Two switches that tell a forklift's controller whether the driver is raising or lowering need a common support on the rear of the mast valve, 3,000 times a year. Taking the lift spool's axis on the valve's rear face as datum, and "out" as away from the neighbouring tilt spool, there are M6 threads 19.5 mm out and 9.5 mm down, and 19.5 mm in and 9.5 mm up; a seal gland with a 25 mm boss and a 27.8 mm flange flush with the face must be kept from coming out. The raising switch has an M12 bush, square to the spool 30 mm behind the face, and needs a panel 32 mm out; the lowering switch, 10 mm wide, hangs centred under the spool on M3 screws 19 and 37 mm down and 29 mm behind the face, and the shaking harness needs a tie point 57 mm out, 50 mm up and 17 mm behind.

Everything here hangs on flat faces at right angles, so one blank of 2 mm S355, laser cut and bent four times, does it all. Both switches are then placed by the same two screws.

The foot is 30 mm wide. Its 25.6 mm hole passes the gland's boss but covers the flange by 1.1 mm all round, so the foot also keeps the gland in. One end turns up as the panel, with a 12.3 mm hole for the bush.

From a tongue below the foot, an upright rises 5 mm beside the spool's axis, against the flank of the 10 mm switch. It widens toward the spool only from 23 mm up. Lower down, that extra width would overlap the foot in the flat blank, and one corner of the foot is cut off for the same reason.

A cranked arm 12 mm wide carries the harness. Notches narrow it to 9 mm at the tie, which therefore cannot slide along. Paint protects the steel.

The model, in CadQuery:

```python
"""Lift bracket."""

from math import copysign
import cadquery as cq

LENGTH = 140
STROKE = 6
ROLLER_Y = 170
ROLLER_LEAD = 1
LIFT_WAIST = (ROLLER_Y - 5 - STROKE, ROLLER_Y + 5)  # the lift spool's waist; only raising presses the raising switch
GLAND_BOSS = 25
SHEET = 2
END_SCREWS = [(19.5, -9.5), (-19.5, 9.5)]
BRACKET_W, BRACKET_FOOT, BRACKET_H, BRACKET_L, BEND_R = 30, 26, 32, 42, 2
GLAND_HOLE, BUSH_HOLE, M6_CLEAR, CLINCH_HOLE = GLAND_BOSS + 0.6, 12.3, 6.6, 4.2
CARRIER_X = -5
CARRIER_LOW = -45
CARRIER_TOP = -12
APRON = [(CARRIER_X + BEND_R + SHEET, CARRIER_LOW), (11, CARRIER_LOW), (11, -14), (CARRIER_X + BEND_R + SHEET, -14)]
LIFT_LEG, LIFT_STEP, LIFT_LEG_L = -19, 23, 37  # the upright's edge toward the spool, where it widens, how far it rises
LIFT_CORNER = [(-BRACKET_FOOT, -6), (-BRACKET_FOOT, -BRACKET_W / 2), (-17, -BRACKET_W / 2)]  # gives way to it in the flat
MINI_ROLLER = 5
MINI_HOLES = (-19, -37)
LOWERING_ROLLER = LIFT_WAIST[1] - ROLLER_LEAD
LOWERING_Z = LOWERING_ROLLER - MINI_ROLLER - LENGTH
ARM_W, STAY_Z, STAY_KNEE, TIE_BACK, TIE_NOTCH_W, TIE_NECK = 12, 17, 25, 6, 5, 9
LIFT_STAY = (26, 56)  # how far it rises off the flange, how far it reaches
LIFT_LEG_HOLES = [(y, LOWERING_Z) for y in MINI_HOLES]


def round_bend(body, outer, inner):
    """Rounds the two edges of a bend, given by their middles."""
    body = body.edges(cq.selectors.NearestToPointSelector(outer)).fillet(BEND_R + SHEET)
    return body.edges(cq.selectors.NearestToPointSelector(inner)).fillet(BEND_R)


def angle_strip(foot, bend, leg, y0, y1):
    """A strip that lies flat from foot to bend, and there turns up."""
    inside = bend - copysign(SHEET, bend)
    strip = (
        cq.Workplane("XZ", origin=(0, y1, 0))
        .polyline([(foot, 0), (bend, 0), (bend, leg), (inside, leg), (inside, SHEET), (foot, SHEET)])
        .close()
        .extrude(y1 - y0)
    )
    middle = (y0 + y1) / 2
    return round_bend(strip, (bend, middle, 0), (inside, middle, SHEET))


def tie_notches(x, y, z):
    """They keep a cable tie in its place on an arm that runs along y."""
    return (
        cq.Workplane("YZ", origin=(x, y, z))
        .rarray(1, TIE_NECK + TIE_NOTCH_W, 1, 2)
        .rect(TIE_NOTCH_W, TIE_NOTCH_W)
        .extrude(SHEET, both=True)
        .edges("|X")
        .fillet(0.5)
    )


def tie_arm(rise, reach):
    """A strip that is bent away from the flange, and ends along y."""
    x0, x1 = BRACKET_H - SHEET, BRACKET_H
    y0, y1 = STAY_KNEE - SHEET / 2, STAY_KNEE + SHEET / 2
    arm = (
        cq.Workplane("XY", origin=(0, 0, STAY_Z))
        .polyline([
            (x1, BRACKET_W / 2), (x1, y0), (x1 + rise, y0), (x1 + rise, reach),
            (x0 + rise, reach), (x0 + rise, y1), (x0, y1), (x0, BRACKET_W / 2),
        ])
        .close()
        .extrude(ARM_W / 2, both=True)
    )
    arm = round_bend(arm, (x0, y1, STAY_Z), (x1, y0, STAY_Z))
    arm = round_bend(arm, (x1 + rise, y0, STAY_Z), (x0 + rise, y1, STAY_Z))
    arm = arm.faces(">Y").edges("|X").fillet(SHEET)
    return arm.cut(tie_notches(x0 + SHEET / 2 + rise, reach - TIE_BACK, STAY_Z))


def make_switch_bracket(stay):
    gland = cq.Workplane("XY").circle(GLAND_HOLE / 2).extrude(SHEET)
    screws = cq.Workplane("XY").pushPoints(END_SCREWS).circle(M6_CLEAR / 2).extrude(SHEET)
    bush = (
        cq.Workplane("YZ", origin=(BRACKET_H - SHEET, 0, ROLLER_Y - LENGTH))
        .circle(BUSH_HOLE / 2)
        .extrude(SHEET)
    )
    return (
        angle_strip(-BRACKET_FOOT, BRACKET_H, BRACKET_L, -BRACKET_W / 2, BRACKET_W / 2)
        .cut(gland)
        .cut(screws)
        .cut(bush)
        .union(tie_arm(*stay))
    )


def upright(root, step, length):
    """It is bent up from an apron, and above step widens toward the spool to carry the lowering switch."""
    widening = (
        cq.Workplane("XY", origin=(CARRIER_X - SHEET, root, step))
        .box(SHEET, CARRIER_TOP - root, length - step, centered=False)
    )
    return angle_strip(0, CARRIER_X - SHEET, length, CARRIER_LOW, root).union(widening)


apron = cq.Workplane("XY").polyline(APRON).close().extrude(SHEET)
corner = cq.Workplane("XY").polyline(LIFT_CORNER).close().extrude(SHEET)
leg_holes = (
    cq.Workplane("YZ", origin=(CARRIER_X - SHEET, 0, 0))
    .pushPoints(LIFT_LEG_HOLES)
    .circle(CLINCH_HOLE / 2)
    .extrude(SHEET)
)

result = (
    make_switch_bracket(LIFT_STAY)
    .union(apron)
    .union(upright(LIFT_LEG, LIFT_STEP, LIFT_LEG_L))
    .cut(corner)
    .cut(leg_holes)
)
```
